Three motors in a robot arm each need a toothed driver, 900 pieces a year in all. The shaft is 24 mm in diameter with an 8 mm key; from the motor's flange face, its shoulder lies at 8 mm and its end at 32.5 mm, with an M8 thread in the end. The mating gears have module 2 and a 20° pressure angle: 78 teeth at 102 mm centre distance in one place, 62 teeth at 86 mm in the others. Measured from the flange, the face of the 78-tooth gear runs from 22 to 38 mm, and those of the 62-tooth gears from 21 to 39 mm. Expect 15 N m at peak, 5,384 rpm at most, reversals all day, and grease lubrication.

Both centre distances give the same count: 102 − 78 = 24 and 86 − 62 = 24 teeth. One pinion therefore serves all three motors.

At 5,384 rpm the pitch line runs at 13.5 m/s, and reversing makes wear show up as play. So it is 16MnCr5, hobbed, case-hardened and ground in the bore, with the flanks honed by a gear shop. Strength is easy: 15 N m is 625 N at the tooth, about 57 MPa over 16 mm of shared face.

The teeth are 18 mm wide, from 21 to 39 mm. A 38 mm hub reaches back to the shaft's shoulder and sets that position without a spacer. It lies below the 43 mm root circle, so the hob runs out freely. The bore continues 6.5 mm past the shaft's end, which leaves room for the spigot of a clamping cap.

The part in build123d (millimetres):

```python
"""Motor pinion."""

import math
from functools import cache
from typing import NamedTuple
from build123d import *

UP = (0, 0, 1)
CUT = Mode.SUBTRACT


def polar(radius, angle):
    return radius * math.cos(math.radians(angle)), radius * math.sin(math.radians(angle))


def spaced(count, first=None):
    """Angles at even steps, by default astride the x axis."""
    return tuple((180 / count if first is None else first) + 360 * k / count for k in range(count))


def block(x0, x1, y0, y1, z0, z1):
    return Solid.make_box(x1 - x0, y1 - y0, z1 - z0, Plane((x0, y0, z0)))


def spun(profile, plane=Plane.XY):
    """The solid that a profile of (radius, z) gives about the plane's normal."""
    return Solid.revolve(Face(Wire.make_polygon([(r, 0, z) for r, z in profile])), 360, Axis.Z).moved(plane.location)


def tools(features):
    return [tool for feature in features for tool in feature.tools()]


class Round(NamedTuple):
    """A turned piece from z = start on: (diameter, where it ends) for each step outside and in the bore, and (diameter, from, to) for each groove."""

    start: float
    outside: list
    bore: list = ()
    edge: float = 0.5
    grooves: list = ()
    recesses: list = ()  # grooves in the bore

    def groove_tools(self):
        return [spun([(d / 2, z0), (edge, z0), (edge, z1), (d / 2, z1)]) for rows, edge in ((self.grooves, 300), (self.recesses, 1)) for d, z0, z1 in rows]

    def profile(self):
        """(radius, z) round the half section, with every outside corner chamfered."""

        def stairs(steps):
            ends = [self.start, *(z for _, z in steps)]
            return [(d / 2, z) for k, (d, _) in enumerate(steps) for z in ends[k : k + 2]]

        sharp = stairs(self.outside) + stairs(self.bore or [(0, self.outside[-1][1])])[::-1]
        broken = []
        for before, corner, after in zip(sharp[-1:] + sharp, sharp, sharp[1:] + sharp[:1]):
            a, b = Vector(before) - Vector(corner), Vector(after) - Vector(corner)
            size = min(self.edge, a.length / 2.5, b.length / 2.5)
            if corner[0] and a.cross(b).Z < 0 and size > 0.15:
                broken += [(round(p.X, 3), round(p.Y, 3)) for p in (Vector(corner) + way.normalized() * size for way in (a, b))]
            else:
                broken.append(corner)
        return broken


def half_section(profile):
    with BuildSketch(Plane.XZ) as sketch:
        Polygon(*profile, align=None)
    return sketch.sketch


class Motor(NamedTuple):
    """An AC servo motor with brake and encoder. z = 0 is its flange's face, and the shaft points to +z."""

    frame: float
    pilot: float
    circle: float
    screw: int
    flange: float
    lengths: tuple  # to the back of housing, brake and encoder
    cap: float
    shaft: float
    shaft_long: float
    key: tuple  # width, height, depth in the shaft
    tapped: int


SMALL_MOTOR = Motor(100, 95, 115, 8, 10, (150, 210, 244), 76, 24, 32.5, (8, 7, 4), 8)
MODULE = 2
PINION_TEETH = 24
PRESSURE_ANGLE, THINNING = math.radians(20), 0.03  # honing thins each tooth by this share of the module


def flank(module, teeth):
    """(radius, half the tooth's angle) from the root to the tip."""
    pitch, involute = module * teeth / 2, lambda a: math.tan(a) - a
    base, root = pitch * math.cos(PRESSURE_ANGLE), pitch - 1.25 * module
    start, tip = max(base, root), pitch + module
    half = lambda r: math.degrees((math.pi / 2 - THINNING) / teeth + involute(PRESSURE_ANGLE) - involute(math.acos(base / r)))
    return [*([(root, half(base))] if root < base else []), *((r, half(r)) for r in (start + (tip - start) * f for f in (0, 0.15, 0.4, 0.7, 1)))]


def gear_outline(module, teeth):
    """Involute teeth, the first centred on x."""
    side, edges = flank(module, teeth), []
    for angle in spaced(teeth, 0):
        rising, falling = ([Vector(polar(r, angle + way * a)) for r, a in side] for way in (-1, 1))
        for points in (rising, falling):
            edges += [Edge.make_spline(points[-5:]), *([Edge.make_line(*points[:2])] if len(side) > 5 else [])]
        gap = [polar(side[0][0], angle + a) for a in (180 / teeth, 360 / teeth - side[0][1])]
        edges += [Edge.make_three_point_arc(rising[-1], polar(side[-1][0], angle), falling[-1]), Edge.make_three_point_arc(falling[0], *gap)]
    return Wire(edges)


class Gear(NamedTuple):
    """A spur gear: its turned blank, and (width, depth from the axis) of its keyway."""

    module: float
    teeth: int
    blank: Round
    keyway: tuple = ()

    @property
    def faces(self):
        """Where the teeth start and end."""
        k = self.blank.outside.index(max(self.blank.outside))
        return self.blank.outside[k - 1][1] if k else self.blank.start, self.blank.outside[k][1]


def keyway(width, reach, z0=-400, z1=400):
    return block(0, reach, -width / 2, width / 2, z0, z1)


def spur_gear(gear, holes=()):
    under = gear.module * (gear.teeth - 3)
    with BuildPart() as wheel:
        revolve(half_section(list(dict.fromkeys((min(r, under / 2), z) for r, z in gear.blank.profile()))))
        if gear.keyway:
            add(keyway(*gear.keyway), mode=CUT)
        if holes or gear.blank.recesses:
            add(tools(holes) + gear.blank.groove_tools(), mode=CUT)
        z0, z1 = gear.faces
        extrude(Pos(0, 0, z0) * Face(gear_outline(gear.module, gear.teeth), [Wire.make_circle(under / 2 - 0.5)]), z1 - z0, dir=UP)
    return wheel.part


SHAFT_SHOULDER, TRAIN_Z = 8, (21, 39)  # from the motor's flange face: the shaft's shoulder; where the teeth start and end
MOTOR_PINION = Gear(MODULE, PINION_TEETH, Round(SHAFT_SHOULDER, [(38, TRAIN_Z[0]), (MODULE * (PINION_TEETH + 2), TRAIN_Z[1])], [(SMALL_MOTOR.shaft, TRAIN_Z[1])]), (8, 15.3))


@cache
def make_motor_pinion():
    return spur_gear(MOTOR_PINION)


result = make_motor_pinion()
```
